An angle sensor reads a small magnet on the end of a hollow shaft, and the magnet needs a carrier.

The carrier goes into an aluminium ring with a 12.7 mm bore, 5.4 mm long, whose outer edge has a 0.3 mm chamfer at 45 degrees. Call that ring's outer face z = 0. Past the bore's inner end there is 1.3 mm of wider free space, then the shaft's own 12.7 mm bore. The magnet is a ring, 10 mm outside, 5 mm inside and 3 mm thick. Its face must lie at z = 0, centred on the axis; the sensor sits 1 mm away and tolerates only 0.3 mm of error.

The shaft turns at up to 545 rpm; the magnet is the only load. The carrier mustn't disturb the field. Repairers must push it out from the shaft's far end. 3,000 a year.

The sensor's 1 mm gap rules this part, so its depth must come from a hard stop and not from the fitter's hand. The head is 13.1 mm across with a small cone under it. The cone seats in the ring's chamfer, which stops the holder flush and centres it at once.

It is turned from 6061, which is non-magnetic and leaves the field alone. The body is 12.66 mm, with 0.02 mm a side for a low-strength adhesive, and 6 mm long, so it guides over the whole bore and ends in the free space beyond.

The magnet's pocket is 10.1 mm across and exactly 3 mm deep, so the magnet bottoms with its face at z = 0. Behind it the bore narrows to 8 mm, which leaves a ledge about 1 mm wide under the magnet. A rod pushed through the shaft from the far end can bear on the holder and drive it out.

CAD program (build123d, mm):

```python
"""Magnet holder. A bush that carries the sensing magnet in the lock ring's bore; z = 0 is its face."""

from build123d import *

BORE_D = 12.7  # of the lock ring, the aluminium ring that takes the holder, and of the shaft beyond it
LEAD_IN = 0.3
BREAK = 0.2
SENSE_D = 10
SENSE_H = 3
HOLDER_D, HOLDER_BORE, HOLDER_L = BORE_D - 0.04, 8, 6  # bonded in the lock ring's bore
HOLDER_HEAD_D = 13.1  # its cone seats in the lock ring's lead-in, which centres it and stops it flush
HOLDER_LAND = LEAD_IN - (HOLDER_HEAD_D - BORE_D) / 2
SENSE_POCKET_D = SENSE_D + 0.1  # room for the adhesive


def half_section(*corners):
    """The sketch to revolve, from corners (diameter, z) or (diameter, z, chamfer)."""
    with BuildSketch(Plane.XZ) as section:
        Polygon(*[(c[0] / 2, c[1]) for c in corners], align=None)
        for d, z, size in (c for c in corners if len(c) == 3):
            chamfer(section.vertices().sort_by_distance((d / 2, z, 0))[0], size)
    return section.sketch


cone_end = -HOLDER_LAND - (HOLDER_HEAD_D - HOLDER_D) / 2
with BuildPart() as holder:
    revolve(half_section(
        (HOLDER_BORE, -HOLDER_L, BREAK), (HOLDER_D, -HOLDER_L, LEAD_IN), (HOLDER_D, cone_end), (HOLDER_HEAD_D, -HOLDER_LAND),
        (HOLDER_HEAD_D, 0), (SENSE_POCKET_D, 0, BREAK), (SENSE_POCKET_D, -SENSE_H), (HOLDER_BORE, -SENSE_H)), Axis.Z)

result = holder.part
```
